This bracket carries a clutch lever on a 22.2 mm handlebar and takes the thrust of the cable's sheath. The datum is the middle of its joint with a separate clamp cap: y runs outboard along the bar, z away from it. Two M6 bolts, 32 mm apart across the bar, reach 11.8 mm past the joint. The lever's 6 mm tongue turns at y 4, z 26.5 on a 9.9 mm screw shoulder, 13.65 mm long under its head, with an M6 end and nut beyond; tightening must not pinch the tongue. The cable rises outboard at 28 degrees to the bar, 27 mm beyond the pivot. An M8 × 1.25 adjuster guides it and pushes outboard with up to 1,400 N; the pivot takes up to 1,600 N. The adjuster's 15.5 mm lock ring jams on the nose's inboard end, 26.5 mm inboard of the pivot along the cable. The lever's heel rests on a face square to the cable, 7.5 mm inboard of the pivot. A 2 mm wire must enter sideways, and leans up to 18 degrees toward the pivot when pulled. 100,000 a year, used outdoors.

One piece has to join clamp, fork and cable nose, so I die cast it in A380 aluminium, with slides for the hollows, and paint it. The bar seat stops 0.35 mm short of half round, so the joint stays open and the bolts grip. The bolt lugs are 13.5 mm high, enough for the full 11.8 mm of thread.

The fork is milled 6.3 mm wide. Raised bosses thicken each ear from 3.1 to 5.35 mm at the pivot. The 10 mm bore ends 1.5 mm inside the lower ear, 13.15 mm from the upper boss's face. The 13.65 mm shoulder therefore seats first, and the head stays 0.5 mm clear.

The nose gives the adjuster 19 mm of thread. Its thrust bends the nose outboard and stretches the inboard step, so that inside corner has a 2.5 mm radius. The wire slit's floor falls 14 degrees toward the lever, to clear the leaning wire. Threads, stop and pivot are cut after casting.

The model, in FreeCAD:

```python
"""Perch."""

import FreeCAD as App
import Part
from FreeCAD import Vector
from math import radians, sin, sqrt, tan

DRAFT = 2  # of the cast walls
LEAN = tan(radians(DRAFT))
BAR_D = 22.2  # standard 7/8 in handlebar; the seats have no play, so they bear all round and the cap pulls like a strap
NIP = 0.35  # each seat is this much short of half round, so a gap stays when the bar is gripped
RING_D = 32
RING_L = 20  # at the joint
BOLT_PITCH = 32
LUG_R = 7
LUG_H = 13.5
LUG_EDGE = 1.5
LUG_BLEND = 1
SEAM = 0.3  # broken edge of the joint
BOLT_D = 6
PIVOT_Y, PIVOT_Z = 4, 26.5
CABLE_TILT = 28  # against the bar
CABLE_V = 27  # pivot to cable, the lever's short arm
PERCH_T = 12.5
PERCH_L = 21  # at the parting line
PERCH_EDGE, PERCH_CORNER = 0.8, 1.2
NECK_Z, NECK_BLEND = 16.5, 2
STOP_U, NOSE_U, NOSE_V = -7.5, -26.5, 33.5
STEP_U, STEP_V, STEP_R = -16.5, 8.5, 2.5  # the step's inside corner is rounder, to bear the sheath's thrust
NOTCH_V = 15
EAR_U, EAR_V, EAR_R = 11.2, 1.7, 8  # the corner that is rounded about the pivot
BOSS_X = 8.5  # the lower boss is like the upper
BOSS = [(0, 0, 0), (BOSS_X, 0, 0), (BOSS_X, 6.7, 0.6), (6.6, 6.9, 0.8), (5.6, 7.6, 0), (0, 7.6, 0)]  # its half section: x, r, radius
FORK_W = 6.3
FORK_R, FORK_U, FORK_V = 25, 14, 9.5  # radius and centre of the fork's milled floor
HOLLOW_Y, HOLLOW_W, CORE_EDGE = 13, 5.6, 1  # the mouth of the cored hollow behind the fork
HOLLOW = [(HOLLOW_Y, 16.6, 0), (HOLLOW_Y, 41.5, 0), (-12, 40.5, 3), (-25, 35, 1.5),
          (-23, 30, 1.5), (-10, 29.5, 5), (-5.5, 17.3, 2)]  # y, z, radius
NOSE_SLIT = 4  # sawn after tapping
SLIT_V, SLIT_FALL = 21.5, 14  # its floor at the stop, and its slope, which keeps the pulled wire off the thread
FACE_STOCK = 0.5  # milled off the lock ring's seat and the rest stop
STOP_V, STOP_R = 17, 3  # where the milled stop runs out, and its radius
PIVOT_D = 10
LEAD_IN = 0.3  # on the shoulder's end and on the mouth of the upper ear
SEAT_X, SCREW_HOLE = FORK_W / 2 + 1.5, 6.4  # the shoulder's seat, sunk in the lower ear, and the hole through it
ADJ_D = 8
PIVOT = Vector(0, PIVOT_Y, PIVOT_Z)
SIDE = App.Rotation(Vector(1, 1, 1), 120)  # turns x, y, z to y, z, x
NOSE = App.Placement(PIVOT, App.Rotation(Vector(1, 0, 0), CABLE_TILT) * SIDE)
BOLT_X = BOLT_PITCH / 2


def yz(u, v):
    """A place on the nose, as seen from the side of the perch."""
    place = NOSE.multVec(Vector(u, v, 0))
    return place.y, place.z


def on_nose(shape):
    """Move a shape drawn in u, v and x to the nose."""
    shape.Placement = NOSE * shape.Placement
    return shape


def outline(corners, inset=0):
    """A wire through corners (x, y, radius), counterclockwise, moved in by inset."""
    points = [Vector(x, y, 0) for x, y, _ in corners]
    bends = []
    for i, (_, _, radius) in enumerate(corners):
        back = (points[i - 1] - points[i]).normalize()
        ahead = (points[(i + 1) % len(points)] - points[i]).normalize()
        middle = (back + ahead).normalize()
        half = back.getAngle(ahead) / 2
        shift = inset if ahead.cross(back).z > 0 else -inset  # inside corners move the other way
        corner = points[i] + middle * (shift / sin(half))
        if radius:
            radius -= shift
            reach = radius / tan(half)
            bends.append([corner + back * reach, corner + middle * (radius / sin(half) - radius), corner + ahead * reach])
        else:
            bends.append([corner])
    edges = []
    for bend, following in zip(bends, bends[1:] + bends[:1]):
        if len(bend) == 3:
            edges.append(Part.Arc(*bend).toShape())
        edges.append(Part.LineSegment(bend[-1], following[0]).toShape())
    return Part.Wire(edges)


def beyond(place, normal):
    """The room in front of a plane."""
    return Part.makeCylinder(2 * RING_D, 2 * RING_D, place, normal)


def perch_side(inset=0):
    """The perch as seen along the pivot."""
    half = PERCH_L / 2
    stop, end = STOP_U + FACE_STOCK, NOSE_U - FACE_STOCK
    nose = [(stop, NOTCH_V), (stop, NOSE_V), (end, NOSE_V), (end, STEP_V)]
    return outline([(-half, NECK_Z, EAR_R), (-half, -2, 0), (half, -2, 0), (half, NECK_Z, EAR_R), (*yz(EAR_U, EAR_V), EAR_R),
                    *[(*yz(u, v), PERCH_CORNER) for u, v in nose], (*yz(STEP_U, STEP_V), STEP_R)], inset)


def perch_block():
    """The side outline, drafted outboard, with flat walls and conical corners."""
    depth = RING_D / 2 + 1
    loft = Part.makeLoft([perch_side(), perch_side(depth * LEAN).translated(Vector(0, 0, depth))], True, True)
    faces = []
    for face in loft.Faces:
        if len(face.Vertexes) == 4 and not isinstance(face.Surface, Part.Cone):
            # A loft's straight walls are splines; a polygon gives a plane
            points = [v.Point for v in face.OuterWire.OrderedVertexes]
            face = Part.Face(Part.makePolygon(points + points[:1]))
        faces.append(face)
    return Part.Solid(Part.Shell(faces))


def perch_front():
    """The outboard half of the perch as seen along the handlebar, above the joint."""
    ring, wall = RING_D / 2, PERCH_T / 2
    height = PIVOT_Z + NOSE_V
    x = wall + NECK_BLEND
    centre = Vector(x, 0, sqrt((ring + NECK_BLEND) ** 2 - x ** 2))  # of the neck's blend
    foot = Vector(ring, 0, 0)
    low = centre * (ring / (ring + NECK_BLEND))
    high = centre - Vector(NECK_BLEND, 0, 0)
    return Part.Face(Part.Wire([
        Part.Arc(foot, (foot + low).normalize() * ring, low).toShape(),
        Part.Arc(low, centre + (low + high - centre * 2).normalize() * NECK_BLEND, high).toShape(),
        Part.makePolygon([high, Vector(wall, 0, height), Vector(-wall, 0, height), Vector(-wall, 0, 0), foot]),
    ]))


def perch_lug():
    """A bolt lug, drafted toward its tip."""
    tip, root = LUG_R * (1 - LEAN), LUG_R + BOLT_X * LEAN
    side = outline([(0, -root, 0), (BOLT_X + LUG_R, -tip, LUG_R - 0.01), (BOLT_X + LUG_R, tip, LUG_R - 0.01), (0, root, 0)])
    lug = Part.Face(side).extrude(Vector(0, 0, LUG_H + 1))
    lug = lug.cut(beyond(Vector(BOLT_X, 0, LUG_H), Vector(LEAN, 0, 1)))
    rim = [e for e in lug.Edges if e.BoundBox.ZMin > LUG_H - 1 and e.BoundBox.XMax > 1]
    return lug.makeFillet(LUG_EDGE, rim)


def perch_body():
    """The outside of the perch, with its seat."""
    # Nose, neck and half ring: the side outline within the front outline
    front = perch_front().translated(Vector(0, -2 * RING_L, 0)).extrude(Vector(0, 4 * RING_L, 0))
    body = perch_block()
    body.Placement = App.Placement(Vector(0, 0, 0), SIDE)
    body = body.common(front)
    # The rim; edges along the bar are level
    rim = [e for e in body.Edges if e.BoundBox.XMin > 1 and e.BoundBox.ZLength > 0.01]
    body = body.makeFillet(PERCH_EDGE, rim)
    # Bolt lug
    root = App.BoundBox(PERCH_T / 2, -LUG_R - 1, -1, RING_D / 2 + 0.1, LUG_R + 1, RING_D / 2)
    body = body.fuse(perch_lug()).removeSplitter()
    body = body.makeFillet(LUG_BLEND, [e for e in body.Edges if root.isInside(e.BoundBox)])
    # Boss on the ear
    boss = Part.Face(outline(BOSS)).revolve(Vector(0, 0, 0), Vector(1, 0, 0), 360).translated(PIVOT)
    body = body.fuse(boss)
    body = body.fuse(body.mirror(Vector(0, 0, 0), Vector(1, 0, 0)))
    bar = Part.makeCylinder(BAR_D / 2, 2 * RING_L, Vector(0, -RING_L, -NIP), Vector(0, 1, 0))
    body = body.cut(bar)
    return body.makeChamfer(SEAM, [e for e in body.Edges if e.BoundBox.ZMax < 0.01])


def perch_hollow():
    """The hollow between and behind the ears, drawn outboard."""
    hollow = Part.Face(outline(HOLLOW).translated(Vector(0, 0, -HOLLOW_W))).extrude(Vector(0, 0, 2 * HOLLOW_W))
    hollow.Placement = App.Placement(Vector(0, 0, 0), SIDE) * hollow.Placement
    for side in (-1, 1):
        hollow = hollow.cut(beyond(Vector(side * HOLLOW_W / 2, HOLLOW_Y, 0), Vector(side, -LEAN, 0)))
    rims = [e for e in hollow.Edges
            if (e.BoundBox.XMin > 1 or e.BoundBox.XMax < -1) and e.BoundBox.YMin < HOLLOW_Y - 1]
    return hollow.makeFillet(CORE_EDGE, rims)


perch = perch_body().cut(perch_hollow())

# Flat stop for the blade's heel
heel = Part.Wire([
    Part.Arc(
        Vector(STOP_U, STOP_V, -PERCH_T),
        Vector(STOP_U + STOP_R, STOP_V - STOP_R, -PERCH_T),
        Vector(STOP_U + 2 * STOP_R, STOP_V, -PERCH_T),
    ).toShape(),
    Part.makePolygon([
        Vector(STOP_U + 2 * STOP_R, STOP_V, -PERCH_T),
        Vector(STOP_U + 2 * STOP_R, 1.5 * NOSE_V, -PERCH_T),
        Vector(STOP_U, 1.5 * NOSE_V, -PERCH_T),
        Vector(STOP_U, STOP_V, -PERCH_T),
    ]),
])
perch = perch.cut(on_nose(Part.Face(heel).extrude(Vector(0, 0, 2 * PERCH_T))))

# Seat of the lock ring, and M8 for the adjuster
perch = perch.cut(on_nose(beyond(Vector(NOSE_U, CABLE_V, 0), Vector(-1, 0, 0))))
adjuster = Part.makeCylinder(ADJ_D / 2, STOP_U - NOSE_U)
adjuster.Placement = App.Placement(Vector(NOSE_U, CABLE_V, 0), SIDE)
perch = perch.cut(on_nose(adjuster))

# Fork
perch = perch.cut(on_nose(Part.makeCylinder(FORK_R, FORK_W, Vector(FORK_U, FORK_V, -FORK_W / 2))))

# Slit for the wire
slit = Part.makeBox(2 * NOSE_V, NOSE_V, NOSE_SLIT, Vector(-NOSE_V, 0, -NOSE_SLIT / 2))
slit.Placement = App.Placement(Vector(STOP_U, SLIT_V, 0), App.Rotation(Vector(0, 0, 1), -SLIT_FALL))
perch = perch.cut(on_nose(slit))

# Pivot: bored in line through the upper ear and into the lower
bore = Part.makePolygon([
    Vector(-BOSS_X, 0, 0),
    Vector(-BOSS_X, PIVOT_D / 2 + LEAD_IN, 0),
    Vector(-BOSS_X + LEAD_IN, PIVOT_D / 2, 0),
    Vector(SEAT_X, PIVOT_D / 2, 0),
    Vector(SEAT_X, SCREW_HOLE / 2, 0),
    Vector(BOSS_X + 1, SCREW_HOLE / 2, 0),
    Vector(BOSS_X + 1, 0, 0),
    Vector(-BOSS_X, 0, 0),
])
perch = perch.cut(Part.Face(bore).revolve(Vector(0, 0, 0), Vector(1, 0, 0), 360).translated(PIVOT))

# M6 for the clamp bolts
for x in (-BOLT_X, BOLT_X):
    perch = perch.cut(Part.makeCylinder(BOLT_D / 2, LUG_H + 1, Vector(x, 0, 0)))

result = perch
Part.show(result)
```
